Front for a lockable wooden drawer, 360 a year. The opening is 372 x 129 mm and keeps its size, while wood moisture varies from 8 to 12%. Measure from the middle of the lower edge.

- Sides, 18 mm thick, end flush with the front's ends. Their tenons are 10 mm thick, 90.5 high and 11.8 long, centred 69.75 mm up and 172.5 mm out. Two 3 x 30 mm pegs, driven in from the front's ends, lock each tenon 6 mm from its shoulder, 27.15 mm above and below its middle.
- The drawer bottom is 6 mm thick, its underside 6 mm up.
- Two stops behind the front reach 4 mm up.
- The pull has two M4 studs, 28 mm out and 67 mm up. Nuts and washers need 4.5 mm and must not catch the contents. A tug is 200 N.
- The lock has a top plate 60 x 11 mm and a case 36 mm square that reaches 9 mm forward. Its key enters 26 mm below the top edge through an 8 mm hole. Four 2.5 x 16 mm screws hold it, 26 mm out: two go down through the top plate, 7.5 mm from the front's inner face, and two go forward through a 1.5 mm back plate on that face, 36 mm below the top edge.
- Cast ornaments are nailed on.

Cherry, lacquered, with its grain along the width. At 371 x 127.5 mm it has 1.5 mm above it: four points of moisture make it grow 127.5 x 0.26% x 4 = 1.3 mm.

The lock sets the thickness. Its pocket is 9.5 mm deep, and a 21 mm board leaves 11.5 mm in front of it. The top plate is let in 2 mm, so it can't rub on the rail above.

The mortises are 12 mm deep with round ends, as the router leaves them, and keep nearly 4 mm of wood at the top edge. The bottom's groove runs 6 mm up; the lip under it meets the stops.

Nuts sit 7 mm deep in 13 mm bores. Under each 9 mm washer the wood bears 100 / 48 mm² = 2.1 MPa, with 14 mm left in front. Every nail and screw has its pilot, so ornaments go on without marking out.

The part in CadQuery (millimetres):

```python
"""Large front."""

import cadquery as cq

WIDTH, HEIGHT, BOARD = 1200, 500, 21
BASE_H, SHELF_TOP = 24, 195
EASE = 1.5  # outer edges
FIT, CORNER_R = 0.2, 3.5  # play in glued joints, radius of routed corners
PEG_ROOM = 2
SCREW_L, SCREW_PILOT = 16, 1.7
INNER = WIDTH - 2 * BOARD
FLOOR, SHELF_Z = BASE_H + BOARD, SHELF_TOP - BOARD
BAY_W = (INNER - 2 * BOARD) / 3
PLAY, HEADROOM = 1, 1.5  # across a drawer and above a large one
THIN, LIP, WEB = 6, 6, 4  # the bottom, the wood under its groove and over a mortise
PEG_D, PEG_L, PEG_PITCH = 3, 30, 0.6  # two pegs lock each tenon; their pitch is a share of its height
LARGE_W, LARGE_H = BAY_W - PLAY, SHELF_Z - FLOOR - HEADROOM
FRONT_T, SIDE_T = 21, 18
TENON, TENON_T = 12, 10
POST_X, POST_Z, PLATE = 28, 67, 3
STUD_HOLE = 4.5
NUT_BORE = 13
NUT_SINK = 7
LOCK_W, SELVEDGE, TO_PIN, KEYHOLE, LOCK_SCREW_X, LOCK_SCREW_Y = 60, 11, 26, 8, 26, 7.5
LOCK_CASE = 36
LOCK_SHEET = 1.5
LOCK_POCKET = 9.5
LOCK_SINK = 2
NAIL_PILOT = 1
NAIL_L = 10
CAST = 1.5
WING_NAILS = [(0, 46)] + [(k * x, z) for k in (-1, 1) for x, z in ((55, 32), (86, 16), (51, 8), (69, -3), (52, -22))]
BOSS_NAIL = (0, -24)
LEAF_NAILS = [(6, 6), (28, 6), (6, 28)]

TENON_Z = (LARGE_H + LIP + THIN) / 2
TENON_H = LARGE_H - LIP - THIN - 2 * (WEB + CORNER_R) - TENON_T

outer_face = cq.Workplane("XZ")
inner_face = cq.Workplane("XZ", origin=(0, FRONT_T, 0))

front = (
    cq.Workplane("XY")
    .box(LARGE_W, FRONT_T, LARGE_H, centered=(True, False, False))
    .faces("<Y").edges().fillet(EASE)
)

# Mortises for the sides
mortise_x = (LARGE_W - 2 * SIDE_T + TENON_T) / 2
mortise_w = TENON_T + FIT
mortises = (
    inner_face.pushPoints([(-mortise_x, TENON_Z), (mortise_x, TENON_Z)])
    .slot2D(TENON_H + 2 * CORNER_R + mortise_w, mortise_w, 90)
    .extrude(TENON)
)
front = front.cut(mortises)

# Groove for the bottom
groove = (
    inner_face.center(0, LIP + (THIN + FIT) / 2)
    .rect(LARGE_W - SIDE_T + PLAY, THIN + FIT)
    .extrude(SIDE_T / 2)
    .edges("|Y").fillet(CORNER_R / 2)
)
front = front.cut(groove)

# Pegs in both ends
pegs = (
    cq.Workplane("YZ", origin=(-LARGE_W / 2, 0, 0))
    .pushPoints([(FRONT_T - TENON / 2, TENON_Z + j * PEG_PITCH * TENON_H / 2) for j in (-1, 1)])
    .circle(PEG_D / 2)
    .extrude(PEG_L + PEG_ROOM)
)
front = front.cut(pegs).cut(pegs.mirror("YZ"))

# Studs of the handle, with their nuts sunk in the inner face
posts = [(-POST_X, POST_Z), (POST_X, POST_Z)]
front = front.cut(inner_face.pushPoints(posts).circle(STUD_HOLE / 2).extrude(FRONT_T))
front = front.cut(inner_face.pushPoints(posts).circle(NUT_BORE / 2).extrude(NUT_SINK))

# Lock
lock_pocket = (
    inner_face.center(0, LARGE_H)
    .rect(LOCK_CASE + PLAY, 2 * (LOCK_CASE + CORNER_R))
    .extrude(LOCK_POCKET)
    .edges("|Y").fillet(CORNER_R)
)
lock_selvedge = (
    cq.Workplane("XY", origin=(0, FRONT_T, LARGE_H))
    .rect(LOCK_W + FIT, 2 * SELVEDGE + FIT)
    .extrude(-LOCK_SINK)
    .edges("|Z").fillet(CORNER_R / 2)
)
keyhole = outer_face.center(0, LARGE_H - TO_PIN).circle(KEYHOLE / 2).extrude(-FRONT_T)
front = front.cut(lock_pocket).cut(lock_selvedge).cut(keyhole)

# Pilot holes for the nails
plate_nails = [(x, POST_Z + z) for x, z in WING_NAILS]
leaf_nails = [
    (i * (LARGE_W / 2 - EASE - x), LARGE_H / 2 + j * (LARGE_H / 2 - EASE - z))
    for i in (-1, 1) for j in (-1, 1) for x, z in LEAF_NAILS
]
front = front.cut(
    outer_face.pushPoints(plate_nails + leaf_nails).circle(NAIL_PILOT / 2).extrude(-(NAIL_L - CAST))
)
front = front.cut(
    outer_face.center(BOSS_NAIL[0], POST_Z + BOSS_NAIL[1]).circle(NAIL_PILOT / 2).extrude(-(NAIL_L - PLATE))
)

# Pilot holes for the lock's screws
top_screws = (
    cq.Workplane("XY", origin=(0, FRONT_T - LOCK_SCREW_Y, LARGE_H + LOCK_SHEET - LOCK_SINK))
    .pushPoints([(-LOCK_SCREW_X, 0), (LOCK_SCREW_X, 0)])
    .circle(SCREW_PILOT / 2)
    .extrude(-(SCREW_L + PLAY))
)
rear_screws = (
    cq.Workplane("XZ", origin=(0, FRONT_T + LOCK_SHEET, LARGE_H - LOCK_CASE))
    .pushPoints([(-LOCK_SCREW_X, 0), (LOCK_SCREW_X, 0)])
    .circle(SCREW_PILOT / 2)
    .extrude(SCREW_L + PLAY)
)
front = front.cut(top_screws).cut(rear_screws)

result = front
```
